- The rotating shell of an open quadcopter motor: it joins magnets, shaft and propeller, and lets cooling air reach the winding.
- Heights are from the motor's seat.
- Shaft: 5.53 mm seat for a press fit, above a 7 mm collar whose top is at 16.3 mm.
- Propeller: a 13 mm hub rests on the bell at 19 mm, clamped by a nut.
- Steel ring: 27.36 mm outside, 24.8 mm inside, from 6 to 13.5 mm, glued into the bell.
- Magnets: fourteen arcs of 20 degrees, radii 11.2 to 12.4 mm, from 7 to 14.5 mm, evenly spaced and glued inside the ring.
- Fixed winding: up to 15.8 mm high within a radius of 10.1 mm.
- 0.2 N·m of torque; up to 49,100 rpm, with no propeller and a full 25.2 V battery; grit and grass.
- 1,600 a year, each balanced after assembly.

Running true matters most at 49,100 rpm, so skirt, ring seat and shaft bore are turned in one chucking. 7075 aluminium keeps the spinning mass low; the steel ring already does the magnetic work.

The skirt is 29 mm across and leaves 0.8 mm round the ring. Above the ring, fourteen milled seats, 21 degrees wide and 1 mm deep, space the magnets and set their height, so gluing needs no separate jig.

The roof starts at 16.3 mm, 0.5 mm above the winding. Six vents open it between radii of 7.2 and 11.4 mm, leaving spokes 2.2 mm wide; above 16 mm the vents widen to a radius of 12.4 mm, over a ledge. The full torque puts about 2.7 N on each spoke at its outer end, some 12 MPa at worst.

The 5.5 mm bore presses onto the shaft by 0.03 mm, with a 0.3 mm lead-in below. A 14 mm flat carries the hub, and the crown slopes away from it.

The model, in CadQuery:

```python
"""Motor bell."""

import math

import cadquery as cq

LEAD_IN = 0.3
STATOR_H = 7.5
STATOR_Z = 7
MAGNET_H = 7.5
MAGNET_ANGLE = 20
MAGNETS = 14
RING_OD, RING_H = 27.4, 7.5  # 1.3 of steel behind the magnets carries their flux at 1.7 T
MAGNET_Z = STATOR_Z + (STATOR_H - MAGNET_H) / 2
COMB_D, COMB_GAP_ANGLE, COMB_GAP_RADII = 22.8, 21, (9.8, 13.55)  # teeth in the bell space the magnets, and the floor between them sets their height
BELL_D, BELL_Z, BELL_ROOF, BELL_RIM, BELL_TOP = 29, 6, 16.3, 17.5, 19
BELL_CHAMFER, BELL_SEAT_D = 0.9, 14
SPOKES, SPOKE_W, VENT_RADII, VENT_R, VENT_Z = 6, 2.2, (7.2, 12.4), 1.3, 16
BELL_BORE = 5.5


def bell_section():
    r, seat, bore, e = BELL_D / 2, BELL_Z + RING_H, BELL_BORE / 2, LEAD_IN
    return [(RING_OD / 2, BELL_Z), (r - e, BELL_Z), (r, BELL_Z + e), (r, BELL_RIM - BELL_CHAMFER), (r - BELL_CHAMFER, BELL_RIM), (BELL_SEAT_D / 2, BELL_TOP), (bore, BELL_TOP),
            (bore, BELL_ROOF + e), (bore + e, BELL_ROOF), (COMB_D / 2, BELL_ROOF), (COMB_D / 2, seat), (RING_OD / 2, seat)]


def polar(radius, angle):
    return radius * math.cos(math.radians(angle)), radius * math.sin(math.radians(angle))


def comb_gap():
    """The seat of one magnet's end, between two teeth."""
    inner, outer = COMB_GAP_RADII
    start, middle, end = ((MAGNET_ANGLE + s * COMB_GAP_ANGLE) / 2 for s in (-1, 0, 1))
    return (
        cq.Workplane("XY", origin=(0, 0, BELL_Z + RING_H))
        .moveTo(*polar(inner, start))
        .lineTo(*polar(outer, start))
        .threePointArc(polar(outer, middle), polar(outer, end))
        .lineTo(*polar(inner, end))
        .threePointArc(polar(inner, middle), polar(inner, start))
        .close()
        .extrude(MAGNET_Z + MAGNET_H - BELL_Z - RING_H)
        .edges("|Z")
        .fillet(VENT_R)
    )


def bell_vents():
    height = BELL_TOP - VENT_Z
    plane = cq.Workplane("XY", origin=(0, 0, VENT_Z))
    spokes = plane.polarArray(sum(VENT_RADII) / 2, 0, 360, SPOKES).rect(VENT_RADII[1], SPOKE_W).extrude(height)
    return (
        cq.Workplane("XY", origin=(0, 0, VENT_Z))
        .circle(VENT_RADII[1])
        .circle(VENT_RADII[0])
        .extrude(height)
        .cut(spokes)
        .edges("|Z")
        .fillet(VENT_R)
    )


bell = cq.Workplane("XZ").polyline(bell_section()).close().revolve(360, (0, 0, 0), (0, 1, 0))
bell = bell.cut(bell_vents())
gap = comb_gap()
for i in range(MAGNETS):
    bell = bell.cut(gap.rotate((0, 0, 0), (0, 0, 1), i * 360 / MAGNETS))

result = bell
```
